Design the panel that closes the back of an incubator and keeps hands away from the mains electronics, yet comes off for service; the whole incubator may weigh only 112 kg. With x from the cabinet's middle and z up from the bench, it lies on the flanges of a hood 648 mm wide with its top at z 900, which have pilot holes for 4.2 mm sheet screws at x ±312.5, z 150, 385, 620 and 855, and below it the base's back wall reaches up to z 126. A control board centred at x 42, z 339.5 stands 42 mm inside and carries an alarm that must be heard in the room; 800 covers are needed a year.

A flat sheet is enough here, because the hood's flanges back it and a screw holds each side every 235 mm. I cut it by laser from 1.2 mm DC01 steel and powder-coat it. Against 1.5 mm sheet, that saves 0.642 x 0.781 x 0.3 x 7.85 = 1.2 kg. Being metal, it can also be bonded to earth, which a cover over mains parts needs. Powder insulates, so a plain coated sheet would have no bare point for the earth wire. Before coating, I therefore weld an M4 x 10 stud to its inner face at x -28, z 500, and mask its thread and its 10 mm flange, on which the wire's ring terminal sits. It stands 160 mm above the middle of the control board, clear of the slots.

It measures 642 x 781 mm with 4 mm corner radii. Its edges stay 3 mm inside the hood's outline at the sides and top. The lower edge, at z 116, laps the base's wall by 10 mm, so there is no way straight in from behind. Eight 4.5 mm holes clear the screws.

Forty-six slots of 13 x 4 mm lie in front of the alarm's board and let the sound out. They are too narrow for a finger, and the board is 42 mm behind them.

The model, in CadQuery:

```python
"""Rear cover, seen from behind: x runs opposite to the brief's x, y is up from the brief's z 515, and z points out of the back."""

import cadquery as cq

WIDTH = 648
FLOOR = 18
TOP = 900
MID = 515
T = 1.5
THIN = 1.2
DECK = FLOOR + T
PLINTH = 108
VENT = (13, 4)
VENT_PITCH = (25, 6.5)
CLEAR = 4.5
COVER_X, COVER_ZS = 312.5, (150, 385, 620, 855)
PANEL_X = 42
BOARD_Z = 320
EARTH_X, EARTH_Z = -28, 500
STUD, STUD_FLANGE = (4, 10), (10, 1)  # diameter and height from the inner face


def staggered(first, pitch, count, rows):
    return [(first[0] + (k + row % 2 / 2) * pitch[0], first[1] - row * pitch[1]) for row in range(rows) for k in range(count - row % 2)]


low = FLOOR + PLINTH - 10
result = (
    cq.Workplane("XY")
    .center(0, (TOP - 3 + low) / 2 - MID)
    .box(WIDTH - 6, TOP - 3 - low, THIN, centered=(True, True, False))
    .edges("|Z")
    .fillet(4)
    .faces(">Z")
    .workplane(origin=(0, 0, 0))
    .pushPoints([(x, z - MID) for x in (-COVER_X, COVER_X) for z in COVER_ZS])
    .hole(CLEAR)
    .pushPoints(staggered((-PANEL_X - 3 * VENT_PITCH[0], DECK + BOARD_Z - MID), VENT_PITCH, 7, 7))
    .slot2D(*VENT)
    .cutBlind(-THIN)  # let the alarm out
    .union(cq.Workplane("XY").center(-EARTH_X, EARTH_Z - MID).circle(STUD_FLANGE[0] / 2).extrude(-STUD_FLANGE[1]))
    .union(cq.Workplane("XY").center(-EARTH_X, EARTH_Z - MID).circle(STUD[0] / 2).extrude(-STUD[1]))  # M4 earth stud, masked from the powder
)
```
